This frame surrounds the front opening of a bench instrument with mains inside; 60 a year. Places are x/z from the bay's middle and the bench, in mm. It fills -278/76 to 302/561, top corners R22, against a steel frame 30 behind the front. A 2.9 liner lies flush in its front, 18 short of the top and right edges except left of x -232 and from x -64 to 82. The liner's 480×400 bay passes through about 0/320; at x 9 it dips 18 over 138, top and bottom.

It takes 4.2 tapping screws from behind at -260/114, -260/512, 272/170, 272/470, -158/98, -158/535, 170/98, 170/535; M4 heads 2.2 high at ±256/190, ±256/440, -256/81.5, -174/81.5, -256/531.5, -174/531.5; switches 6×25 at 275/230, 275/410; M5 magnet screws at 273/115, 273/530; 2.9 tapping screws every 20, x -31 to 49, z 100 and 533; door arms 30×4 at -215/88, -215/538.

Sixty frames of this size don't pay for a mould, so I rout it from 30 mm ABS plate. The V0 grade suits a piece near mains, and paint gives the border its colour.

The holes in the back come first, then the whole front in one set-up. The front is sunk 2.9 mm for the liner, with 0.2 mm of play round its edge. The opening is 488 x 408 mm, which clears the liner's outer walls by 1.1 mm a side.

Where the liner dips, the channel is 21.1 mm deep. That leaves 8.9 mm of plate for the small tapping screws. The switches' bores run 25 mm in from behind and stop 2.1 mm under the liner, so that the switches lie close to the door's magnets yet stay dry.

Recesses of 8 x 3 mm swallow the M4 heads, so the back lies flat on the steel frame. The magnets' screws get threaded inserts, in holes 6 mm wide and 11 deep, because a door pulls on them daily.

CAD program (CadQuery, mm):

```python
"""Surround. X runs right from the bay's middle, Y up from the bench (the brief's z), Z toward the operator; Z = 0 is the front."""

import cadquery as cq

LEFT, RIGHT, TOP, CORNER = -278, 302, 561, 22
SURROUND = 30
DECK_Z = 76
INSERT_HOLE = (6, 11)
HEAD_ROOM = (8, 3)
BAY_W = 480
BAY_H = 400
BAY_R = 22
BAY_Z = 320
LINER = 2.9
BAND, BAND_START, BAND_ROUND = 18, -232, 3  # the blue band along the top and the right side
SURROUND_PILOT, SURROUND_PILOT_L, GUIDE_PILOT = 3.3, 20, 2.3  # holes for tapping screws
NOTCH_X, NOTCH_W, NOTCH_D, NOTCH_R = 9, 138, 18, 17
NOTCH_EASE = 0.6  # on top of the play, the surround's notch is this much wider a side than the liner's back: 0.8 in all
TONGUE = NOTCH_W + 8  # the liner's width where it crosses the band
SURROUND_SCREWS = [(-260, 114), (-260, 512), (272, 170), (272, 470), (-158, 535), (170, 535), (-158, 98), (170, 98)]
CARRIER_POSTS = [(x, z) for x in (-256, 256) for z in (190, 440)]
ARM_X, ARM_W, ARM_T, ARM_Z = -215, 30, 4, (86, 536)
BLOCK_PITCH = 82
BLOCK_DROP = 4.5
MAGNETS = [(273, 530), (273, 115)]
REEDS, REED_L, REED_SEAT = [(275, 410), (275, 230)], 25, 6.1  # one for each channel of the safety relay
PLAY = 0.2
GUIDE_X = 9
GUIDE_Z = (537, 104)
SLOTS = (-11, 9, 29, 49)
SLOT_PITCH = 20
GUIDE_SCREWS = [(x - GUIDE_X, -4) for x in (SLOTS[0] - SLOT_PITCH, *SLOTS)]
BLOCK_SCREWS = [(ARM_X + side * BLOCK_PITCH / 2, z - BLOCK_DROP) for z in ARM_Z for side in (-1, 1)]
GUIDE_HOLES = [(GUIDE_X + x, z + y) for z in GUIDE_Z for x, y in GUIDE_SCREWS]


def between(xs, zs, depth, radius=0):
    """A block from one x to another and from one height to another, that deep from the front."""
    block = (
        cq.Workplane("XY")
        .center(sum(xs) / 2, sum(zs) / 2)
        .rect(xs[1] - xs[0], zs[1] - zs[0])
        .extrude(-depth)
    )
    return block.edges("|Z").fillet(radius) if radius else block


def notch_room(more, ease=0, ends=(DECK_Z - 10, TOP + 10)):
    """The channel that crosses the rim at the top and at the bottom, that much wider and deeper."""
    return (
        cq.Workplane("XZ", origin=(NOTCH_X, ends[0], 0))
        .rect(NOTCH_W + 2 * (more + ease), 2 * (NOTCH_D + more))
        .extrude(ends[0] - ends[1])
        .edges("|Y")
        .fillet(NOTCH_R + more)
    )


def rim_room(more=0):
    """The white rim: it runs out to the top at the hinge and at the notch, and elsewhere stops at the band."""
    top = TOP - BAND + more
    return (
        between((LEFT - 30, RIGHT - BAND + more), (DECK_Z - 30, top), LINER, 6 + more)
        .union(between((LEFT - 30, BAND_START + more), (BAY_Z, TOP + 30), LINER))
        .union(between((NOTCH_X - TONGUE / 2 - more, NOTCH_X + TONGUE / 2 + more), (BAY_Z, TOP + 30), LINER))
        .edges("|Z")
        .filter(lambda e: abs(e.Center().y - top) < 0.01 and LEFT < e.Center().x < NOTCH_X + TONGUE)
        .fillet(3.2 - more)
    )


surround = (
    between((LEFT, RIGHT), (DECK_Z, TOP), SURROUND)
    .edges("|Z and >Y")
    .fillet(CORNER)
    .faces(">Z")
    .edges("not <Y")
    .fillet(BAND_ROUND)
    .cut(rim_room(PLAY))
    .cut(notch_room(LINER + PLAY, NOTCH_EASE))
)

bay = between(
    (-BAY_W / 2 - 4, BAY_W / 2 + 4),
    (BAY_Z - BAY_H / 2 - 4, BAY_Z + BAY_H / 2 + 4),
    SURROUND,
    BAY_R + 4,
)
arm_slots = (
    cq.Workplane("XY")
    .pushPoints([(ARM_X, z + ARM_T / 2) for z in ARM_Z])
    .slot2D(ARM_W + ARM_T + 3, ARM_T + 3)
    .extrude(-SURROUND)
)
guide_holes = cq.Workplane("XY").pushPoints(GUIDE_HOLES).circle(GUIDE_PILOT / 2).extrude(-SURROUND)
surround = surround.cut(bay).cut(arm_slots).cut(guide_holes)

surround = (
    surround.copyWorkplane(cq.Workplane("XY", origin=(0, 0, -LINER)))
    .pushPoints(MAGNETS)
    .hole(INSERT_HOLE[0], INSERT_HOLE[1])  # for a heat-set insert M5
)

behind = cq.Workplane(cq.Plane(origin=(0, 0, -SURROUND), xDir=(1, 0, 0), normal=(0, 0, -1)))  # from behind
surround = (
    surround.copyWorkplane(behind)
    .pushPoints([(x, -z) for x, z in SURROUND_SCREWS])
    .hole(SURROUND_PILOT, SURROUND_PILOT_L)
    .copyWorkplane(behind)
    .pushPoints([(x, -z) for x, z in CARRIER_POSTS + BLOCK_SCREWS])
    .hole(HEAD_ROOM[0], HEAD_ROOM[1])  # room for the heads on the front frame
    .copyWorkplane(behind)
    .pushPoints([(x, -z) for x, z in REEDS])
    .hole(REED_SEAT, REED_L)
)

result = surround
```
